When a robotic mower docks, two sprung prongs of its station press against two of these parts. Each carries 1.5 A at 25.2 V.

Datum is the flat underside of the housing's floor, at the rearmost of two M3 fixing points. The second point is 12 mm further forward. At each, a 4.5 mm brass sleeve ends flush with the floor and leads the current inside. Round each sleeve lies a rubber ring, 1 mm thick, in a recess 7.1 mm across and 0.75 mm deep; the part must cover it and press it in, to keep water out of the housing.

The prong comes from the front, level, and must meet an upright face 34 mm ahead of the datum. It arrives between 18 and 32 mm above the floor, normally at 25 mm, up to 8 mm off centre, and presses with 5 N. The housing's rim reaches to 30 mm ahead of the datum, from 25 mm up.

The place is open to rain and wet grass. We need 40,000 a year.

An angle does the whole job: a foot under the floor and an upright in the prong's way. At 40,000 a year a progressive die makes it from strip in one pass, so I choose 0.8 mm brass C260, which bends well and conducts well. Nickel plating keeps the face clean in the wet.

The upright is 20 mm wide, which covers a prong 8 mm off centre, and reaches 36 mm above the floor, past the highest prong. At 5 N and 32 mm up, the stress at the bend is 5 × 32 / 2.13 = 75 MPa, so it springs back. The rim stands about 3 mm behind it, more than it gives.

The inner bend radius equals the thickness. Two 3.4 mm holes take the M3 screws, which clamp brass on brass and keep the foot from turning. The foot is flat and reaches 6 mm behind the rear hole and 10 mm to each side, so it covers both rubber rings.

CAD program (CadQuery, mm):

```python
"""Charging contact. x runs forward and z up; the brief's datum is at x = 328, z = 120, and the foot lies under the housing's floor."""

import cadquery as cq

FLOOR_Z = 120
CONTACT_X = 362
CONTACT_TOP = 156
CONTACT_WIDE = 20
CONTACT_THICK = 0.8
CONTACT_HEEL = 322
CONTACT_SCREWS = (328, 340)
CONTACT_HOLE = 3.4

t, foot, heel = CONTACT_THICK, FLOOR_Z, CONTACT_HEEL
part = (
    cq.Workplane("XZ")
    .moveTo(heel, foot - t)
    .lineTo(CONTACT_X - 2 * t, foot - t)
    .tangentArcPoint((CONTACT_X, foot + t), relative=False)
    .lineTo(CONTACT_X, CONTACT_TOP)
    .lineTo(CONTACT_X - t, CONTACT_TOP)
    .lineTo(CONTACT_X - t, foot + t)
    .tangentArcPoint((CONTACT_X - 2 * t, foot), relative=False)
    .lineTo(heel, foot)
    .close()
    .extrude(CONTACT_WIDE / 2, both=True)
)
part = (
    part.copyWorkplane(cq.Workplane("XY", origin=(0, 0, foot)))
    .pushPoints([(x, 0) for x in CONTACT_SCREWS])
    .hole(CONTACT_HOLE)
)

result = part
```
